Quantity: 1,200 a year. This part ties the ball nut of a linear stage to the table above it. All positions are from the screw's axis and from the face where the nut's flange sits.

The nut's body is 28 in diameter and reaches 32 in from that face. Its flange, 48 across, has six M5 screws on a 38 circle: one level with the axis on each side, and one 45° above and below each of those. They reach 10 in.

The table's underside is 20 above the axis. Its M5 screws come down in a rectangle, 40 across by 24 along, centred 18 in from the flange face, and reach 8 in. The table's holes are 5.5, so this part can shift a little to suit the screw.

Below, it must pass between two rails, whose inner sides are 22.5 from the axis and whose tops are 10 below it, with the upper corners bevelled by 2.3. The bed is 25 below. Guide blocks begin 46 in from the flange face. Thrust is 722 N, or 1,020 N in a stall.

The nut has to stand square to the table or it will bind, so bore, flange face and table face are milled in one set-up, from 6061-T6.

A 28 H7 bore right through centres the nut's body. The block is 36 long, enough to cover that body and to carry the table screws 12 either side of its middle. It is 52 wide, which leaves 6 mm outside the centres of those screws, and 40 high, which leaves 5 above the bed.

A plain 52 x 40 block would run into the rails. I cut the lower corners back by 11 across and 15 up, which clears each rail by about 1.5 mm.

The table joint has no dowels, because the housing must find the screw sideways. Friction holds it: four M5 screws at about 5 kN each, at 0.15, hold 3 kN, three times a stall. Threads are 10 deep on top and 12 deep for the flange screws.

CAD program (CadQuery, mm):

```python
"""Nut housing. Bore along z, flange face up at z = 36, far end on z = 0, table side toward +y."""

import math
import cadquery as cq

PITCH = {2.5: 0.45, 3: 0.5, 4: 0.7, 5: 0.8, 6: 1.0}
LEAD_IN, SEAT_LEAD_IN = 0.3, 0.5  # chamfers at the mouths of holes, and of seats and pilots
CORNER = 1  # radius on the outer edges that run along the bore
NUT_D = 28
FLANGE_CIRCLE = 38
FLANGE_ANGLES = [side + step for side in (0, 180) for step in (-45, 0, 45)]
HOUSING_W, HOUSING_H, HOUSING_L = 52, 40, 36
HOUSING_BORE = NUT_D  # H7, the pilot of the nut
HOUSING_CUT = (11, 15)  # lower corners, cut back to pass the rails
HOUSING_HOLES = (40, 24)
HOUSING_THREAD, FLANGE_THREAD = 10, 12
RISER_EDGE = 0.5


def grid(across, along, x=0, y=0):
    """Four corners of a rectangle about (x, y), in the order a tool goes round them."""
    return [(x + i * across / 2, y + j * along / 2) for i, j in ((-1, -1), (1, -1), (1, 1), (-1, 1))]


def polar(r, angle):
    return r * math.cos(math.radians(angle)), r * math.sin(math.radians(angle))


FLANGE_HOLES = [polar(FLANGE_CIRCLE / 2, a) for a in FLANGE_ANGLES]
HOUSING_OUTLINE = [(HOUSING_W / 2, HOUSING_H / 2), (HOUSING_W / 2, HOUSING_CUT[1] - HOUSING_H / 2), (HOUSING_W / 2 - HOUSING_CUT[0], -HOUSING_H / 2)]
HOUSING_OUTLINE += [(-x, y) for x, y in reversed(HOUSING_OUTLINE)]


def tap_drill(d):
    return round(d - PITCH[d], 2)


def drill_depth(d, thread):
    """Full-diameter depth of the drilled hole under a blind thread."""
    return math.ceil(2 * (thread + 3 * PITCH[d])) / 2


def blind_threads(face, points, d, thread):
    """Tapped blind holes: the thread and the drilled hole under it."""
    drill, depth = tap_drill(d), drill_depth(d, thread)
    profile = [
        (0, 0),
        (d / 2 + LEAD_IN, 0),
        (d / 2, -LEAD_IN),
        (d / 2, -thread),
        (drill / 2, -thread),
        (drill / 2, -depth),
        (0, -depth - 0.3 * drill),  # the drill's point
    ]
    hole = cq.Workplane("XZ").polyline(profile).close().revolve(360, (0, 0, 0), (0, 1, 0)).val()
    return cq.Workplane(face).pushPoints(points).eachpoint(lambda loc: hole.moved(loc), True)


flange = cq.Plane(origin=(0, 0, HOUSING_L), xDir=(1, 0, 0), normal=(0, 0, 1))
crown = cq.Plane(origin=(0, HOUSING_H / 2, HOUSING_L / 2), xDir=(1, 0, 0), normal=(0, 1, 0))

housing = (
    cq.Workplane("XY")
    .polyline(HOUSING_OUTLINE[::-1])
    .close()
    .extrude(HOUSING_L)
    .edges("|Z")
    .fillet(CORNER)
    .faces("<Z or >Z")
    .edges()
    .chamfer(RISER_EDGE)
)
# 28 H7 for the SFU1605 nut
housing = (
    housing.faces(">Z")
    .workplane(origin=(0, 0, 0))
    .hole(HOUSING_BORE)
    .edges("%CIRCLE")
    .edges(cq.selectors.RadiusNthSelector(-1))
    .chamfer(SEAT_LEAD_IN)
)
housing = housing.cut(blind_threads(flange, FLANGE_HOLES, 5, FLANGE_THREAD))
housing = housing.cut(blind_threads(crown, grid(*HOUSING_HOLES), 5, HOUSING_THREAD))

result = housing
```
